Two flat cheeks hang a spun aluminium hood from its pivot; 1,600 a year. Distances are down the hood's axis from the pivot.

The cheeks' inner faces are 25 mm apart. Each backs a 55 mm friction lining, on an 8 mm pivot bolt, with an 8 mm stop bolt at 19 mm. The hood's round neck starts at 30 mm and has a 157 mm bore, but its top edge is rolled inward to about 150 mm. The cheeks have to be fixed inside this neck. A damper disc, 149 mm across, turns on a spindle at 112 mm. The spindle runs parallel to the cheeks, and the disc swings up between and past them. A 60 N sideways pull on the grip, 129 mm down, is the worst load. The air carries fume and some sparks.

Each cheek must span the neck, yet leave the damper free to swing. So it is an arch: a round head at the pivot, shoulders out to the neck wall, and a cut-out of 77.5 mm radius centred on the spindle. That clears the disc by 3 mm.

It is laser cut from 4 mm 5052 aluminium, which welds well to the hood. The full width of 153.5 mm brings its outer corners onto the bore. That width starts only at 37 mm, 7 mm inside the neck; above it the cheek is 10 mm narrower on each side, to pass the rolled edge. The legs end at 72 mm, which gives each a 35 mm edge to weld.

The pull makes 60 x 0.129 = 7.7 N m, or 407 N on the stop bolt. Shared by two cheeks, that presses its hole with 6 MPa. Once welded, cheeks and hood are powder-coated together.

CAD program (CadQuery, mm):

```python
"""Hood cheek. Spans the hood's neck, arched over the damper"""

import math
import cadquery as cq

duct_d = 160
link_w = 25
cheek_t = 4
hood_drop = 30
wrist = dict(disc=55, bore=22, bolt=8, stop=19, first=-10, last=100, spring=(20, 8.2, 1, 1.25))
yaw = dict(wrist, first=-55, last=55, spring=(20, 8.2, 0.6, 0.95))
stop_d = 8
hood_t = 1.5
neck_r = duct_d / 2 - hood_t
spindle_z = 82
damper_d = 149


def chord(radius, off):
    return math.sqrt(radius**2 - off**2)


half, head = chord(neck_r, link_w / 2 + cheek_t), yaw["disc"] / 2
edge = [(0, head - 3), (hood_drop - 8, half - 10), (hood_drop + 7, half - 10), (hood_drop + 7, half), (hood_drop + 42, half)]

disc = cq.Workplane("XY").circle(head).extrude(cheek_t)
arch = cq.Workplane("XY").center(hood_drop + spindle_z, 0).circle(damper_d / 2 + 3).extrude(cheek_t)

result = (
    cq.Workplane("XY")
    .polyline([(x, -y) for x, y in edge] + edge[::-1])
    .close()
    .extrude(cheek_t)
    .union(disc)
    .cut(arch)
    .faces(">Z")
    .workplane(origin=(0, 0, cheek_t))
    .pushPoints([(0, 0)])
    .hole(yaw["bolt"] + 0.3)
    .pushPoints([(yaw["stop"], 0)])
    .hole(stop_d + 0.3)
)
```
